A hobby servo swings a robot arm's turret by pushing against a fixed plastic head. We need the piece that passes the push from the servo's horn to the head. Two are used per arm, so 600 a year.

Datum: the horn's flat face. The horn is an aluminium disc, 2.5 mm thick, with an M3 thread 7 mm either side of the axis; one piece goes on each. Facing it, the head has a slot 6.00 mm wide along the line of the two threads. The slot's walls begin 1 mm from the datum and its floor lies 10 mm away. The horn must stay free to slide 1 mm either way along the axis, and anything that holds the piece must fit in the slot as well. Play in the slot shows up at the arm's tip, so keep it small.

A stalled servo gives 1.27 N m, which is 91 N on each piece.

A round dog needs no clocking on its screw, so I turn it from aluminium 6061 bar. At 5.96 mm it has 0.04 mm of play in the slot and still slides.

Length comes from the slot. Of the 10 mm to the floor, 1 mm is for the horn's float and 1.65 mm for the button head of an M3 screw. That leaves 7.35 mm, and I make the dog 7 mm long. About 6 mm of it then lies between the slot's walls.

The screw runs through a 3.05 mm hole, close enough to place the dog on its thread. Only metal is clamped, so the screw can take 0.6 N m, roughly 1,000 N. At a friction of 0.15 that holds 150 N, against the 91 N of a stall. A 0.3 mm chamfer on the far end leads the dog into the slot.

CAD program (FreeCAD, mm):

```python
"""Drive dog."""

import FreeCAD as App
import Part
from FreeCAD import Vector

LEAD_IN = 0.3
M3_CLOSE = 3.05  # holes that carry a pivot, a dowel or a driving screw
DOG_D = 5.96
DOG_LENGTH = 7


def rims(shape, diameter, z):
    """The round edges of that diameter at that height."""
    return [edge for edge in shape.Edges if isinstance(edge.Curve, Part.Circle) and abs(edge.Curve.Radius - diameter / 2) < 1e-3 and abs(edge.Curve.Center.z - z) < 1e-3]


dog = Part.makeCylinder(DOG_D / 2, DOG_LENGTH)
dog = dog.makeChamfer(LEAD_IN, rims(dog, DOG_D, DOG_LENGTH))
dog = dog.cut(Part.makeCylinder(M3_CLOSE / 2, DOG_LENGTH + 2, Vector(0, 0, -1)))

result = dog
Part.show(result)
```
